Two of these carry the cranks of a panic bar's push pad, the second one turned end for end, so 60,000 a year are needed. Datum: the crank's pivot.

- The crank is 24.4 mm wide and turns on a 5 mm pin, which grips 28 mm across. Its two legs are 20.4 mm apart inside; on the second bracket they come down on either side of whatever holds the bumper.
- The bracket stands on a steel base plate 24.5 mm below, to which it can't be unscrewed later. Two 5 mm pegs, 0.8 mm high, place it: 8 mm to one side of the pivot and 14 mm to the other.
- A second 5 mm pin joins crank and rod 16 mm from the pivot. On the first bracket it swings from 15 degrees on the 14 mm side of straight down to 21 degrees on the other; on the second the sides are swapped. It must stop at the 21 degrees.
- On the 8 mm side a rubber bumper, 4 mm high with a 5 mm neck, has to face the rod's end, 20 mm from the pivot and 15.5 mm below it.
- The pad's skirts pass outside, 34.6 mm apart.
- 500 N on the pad at full press, all over one crank, puts 1,370 N on the pivot and 1,110 N on the stop. Sideways, the rail's guides take over.

A U of 1.5 mm S355 gives two cheeks 25 mm apart inside, 0.3 mm from the crank on each side, and exactly the pin's 28 mm outside. The skirts keep 3.3 mm a side.

Under 1,370 N the pivot pin bears on 2 x 1.5 x 5 mm of cheek, about 91 N/mm². The rod's pin runs in an arc slot of 16 mm radius, whose end is the hard stop behind the rubber. I make the slot 21 degrees either way of straight down, so the same bracket works when it is turned round.

From the floor a 19 mm wide flange bends up at one end and carries the bumper in a 5 mm hole. Two holes in the floor drop over the pegs, so spot welding needs no fixture for position. It comes from a progressive die and is plated with the base plate after welding. A hard sideways lean can still make the thin cheeks yield at their skin, which has to be tested.

The part in CadQuery (millimetres):

```python
"""Pivot bracket. Its flange carries a bumper for the rod's end. Behind the rubber, the ends of its slots stop the rod's pin."""

from math import cos, radians, sin
import cadquery as cq


def polar(r, angle, origin=(0, 0)):
    return origin[0] + r * cos(radians(angle)), origin[1] + r * sin(radians(angle))


RAIL_Z = 4
RAIL_T = 1
FLOOR = RAIL_Z + RAIL_T
HOLE = 5.1
GRIP = 28
EYE_R = 6
THIN = 1.5
PIVOT_Z = 31
ROD_ARM = 16
ROD_ANGLE = -75
CRANK_TURN = 36
PIVOT_FOOT = (-15, 21)
FLANGE_AT = 20
FLANGE_W = 19
PEGS = (-8, 14)
PEG_D = 5
BASE_TOP = FLOOR + THIN
BUMPER_HOLE = 5
ROD_PIN = polar(ROD_ARM, ROD_ANGLE)


def arc_slot(r, start, turn):
    """A slot along an arc about the pivot, cut through both legs."""
    end, middle = start + turn, start + turn / 2
    inner, outer = r - HOLE / 2, r + HOLE / 2
    return (
        cq.Workplane("XZ")
        .moveTo(*polar(inner, start))
        .threePointArc(polar(inner, middle), polar(inner, end))
        .threePointArc(polar(HOLE / 2, end + 90, polar(r, end)), polar(outer, end))
        .threePointArc(polar(outer, middle), polar(outer, start))
        .threePointArc(polar(HOLE / 2, start - 90, polar(r, start)), polar(inner, start))
        .close()
        .extrude(GRIP, both=True)
    )


floor, (x0, x1), reach = BASE_TOP - PIVOT_Z, PIVOT_FOOT, CRANK_TURN - 90 - ROD_ANGLE
x, z = -FLANGE_AT - THIN / 2, floor + THIN / 2

# U channel: side outline, bent at the floor, hollow between the legs
side = (
    cq.Sketch()
    .polygon([
        (x0, floor), (x1, floor), (x1, floor + 7), (4, EYE_R),
        (-4, EYE_R), (x0, -13), (x0, floor),
    ])
    .vertices("not <Y")
    .fillet(5)
    .reset()
)
inside = (
    cq.Workplane("XY")
    .box(2 * GRIP, GRIP - 2 * THIN, 2 * GRIP, centered=(True, True, False))
    .edges("|X and <Z")
    .fillet(THIN)
    .translate((0, 0, floor + THIN))
)
bracket = (
    cq.Workplane("XZ")
    .placeSketch(side)
    .extrude(GRIP / 2, both=True)
    .edges("|X and <Z")
    .fillet(2 * THIN)
    .cut(inside)
    .cut(cq.Workplane("XZ").circle(HOLE / 2).extrude(GRIP, both=True))
    .cut(arc_slot(ROD_ARM, 270 - reach, 2 * reach))
)

# Bumper flange, bent up from the floor
flange_top = ROD_PIN[1] + EYE_R
flange = (
    cq.Workplane("XZ")
    .moveTo(x0 + 1, floor)
    .lineTo(-FLANGE_AT + THIN, floor)
    .tangentArcPoint((-2 * THIN, 2 * THIN))
    .lineTo(-FLANGE_AT - THIN, flange_top)
    .lineTo(-FLANGE_AT, flange_top)
    .lineTo(-FLANGE_AT, floor + 2 * THIN)
    .tangentArcPoint((THIN, -THIN))
    .lineTo(x0 + 1, floor + THIN)
    .close()
    .extrude(FLANGE_W / 2, both=True)
    .edges("|X")
    .edges("<X")
    .fillet(3)
)
bumper_hole = (
    cq.Workplane("YZ", origin=(x, 0, ROD_PIN[1]))
    .circle(BUMPER_HOLE / 2)
    .extrude(THIN, both=True)
)
peg_holes = (
    cq.Workplane("XY", origin=(0, 0, z))
    .pushPoints([(peg, 0) for peg in PEGS])
    .circle((PEG_D + 0.1) / 2)
    .extrude(THIN, both=True)
)

result = bracket.union(flange).cut(bumper_hole).cut(peg_holes)
```
